Two hundred times a year we bond a robot's head together from a front and a back half, both 3 mm ABS. They meet on an upright plane through the centre. We need something inside that aligns the edges and strengthens the glued seam, so the paint over it doesn't crack.

From the head's centre, the outside on that plane is an arc of radius 128 over the top, down to centre height on both sides. From there an arc of 136 runs on for 35 degrees, then one of 124 to the neck, 123 below the centre; all are tangent. Two hollow ears interrupt the wall, each roughly 120 across and centred 10 above the centre. The seam runs on over them: there the outside is an arc of radius 60 about a point 93 out, blended into the head at 14. Leads come up through the neck and must pass freely. The only loads are handling and an occasional knock.

The seam lies in one plane, so a flat arch does the job, routed from ABS plate and bonded with the shells' own adhesive. A laser would melt and scorch ABS this thick, and the fumes are toxic.

At 10 mm thick it lies 5 mm behind each half, which locates both edges and gives the glue far more area than a 3 mm butt joint. It is 6 mm deep, and deeper only out in the ears, so the middle of the head stays open for the leads.

The outer edge stands 3.25 mm inside the head's outline: 3 for the wall, 0.15 for glue and 0.1 because the head is round and the arch's edge is flat. Five millimetres from the seam the wall has come in by 5²/(2 × 128) = 0.1 mm.

The arch runs from jaw to jaw over the crown and ends 105 below the centre, 18 above the neck. Its inner edge keeps the head's curve past the ears and bridges their openings, so that it stays one piece.

Its outer edge follows the ears. An arch that kept the head's curve there too would leave about 150 mm of seam over each ear as a bare butt joint, with nothing to align or back it, just where a knock lands first. The edge stands 3.4 mm inside the ears' outline, since the wall comes in by 5²/(2 × 60) = 0.2 mm there. Where ear meets head it is rounded at 14 + 3.25 = 17.25 mm, to follow the blend.

The model, in OpenSCAD:

```openscad
// Head rib. Runs from jaw to jaw over the crown, and out into both ears.
//
// Drawn lying flat, with the head's centre at X = Y = 0: +Y is up in the head, and the seam's plane is Z = 5.

$fn = 360;

WALL = 3;
BOND = 0.15;  // the thinnest glue line; the adhesive fills up to 1
RIB_T = 10;  // a rib lies across each bonded seam: it locates both halves and laps each by half its thickness
RIB_W = 6;
HEAD_RIB_Z = -105;  // where the head's rib ends
CROWN_R = 128;
CHEEK_R = 136;
CHEEK_ANGLE = 35;
CHIN_R = 124;
EAR_R = 60;
EAR_TIP_X = 153;
EAR_Z = 10;
EAR_BLEND = 14;

inset = WALL + BOND + round(10 * RIB_T ^ 2 / (8 * CROWN_R)) / 10;
ear_inset = round(10 * (WALL + BOND + RIB_T ^ 2 / (8 * EAR_R))) / 10;

// Points along an arc, without its last one: the next arc starts there.
function arc(centre, r, start, end) =
    let (n = ceil(abs(end - start) * $fn / 360))
    [for (i = [0 : n - 1])
        let (a = start + (end - start) * i / n)
        centre + r * [cos(a), sin(a)]];

// The head's section, from the crown down to the chin.
module head_profile(inset) {
    cheek_centre = [CROWN_R - CHEEK_R, 0];
    chin_centre = cheek_centre + (CHEEK_R - CHIN_R) * [cos(CHEEK_ANGLE), -sin(CHEEK_ANGLE)];
    half = concat(
        arc([0, 0], CROWN_R - inset, 90, 0),
        arc(cheek_centre, CHEEK_R - inset, 0, -CHEEK_ANGLE),
        arc(chin_centre, CHIN_R - inset, -CHEEK_ANGLE, -90)
    );
    polygon(concat(half, [for (i = [len(half) - 1 : -1 : 1]) [-half[i].x, half[i].y]]));
}

module arch() {
    difference() {
        // rounds the creases, where ear meets head
        offset(r = -(EAR_BLEND + inset)) offset(delta = EAR_BLEND + inset)
            union() {
                head_profile(inset);
                for (side = [0, 1])
                    mirror([side, 0])
                        translate([EAR_TIP_X - EAR_R, EAR_Z])
                            circle(EAR_R - ear_inset);
            }
        head_profile(inset + RIB_W);
    }
}

linear_extrude(RIB_T)
    intersection() {
        arch();
        translate([-EAR_TIP_X, HEAD_RIB_Z])
            square([2 * EAR_TIP_X, CROWN_R - HEAD_RIB_Z]);
    }
```
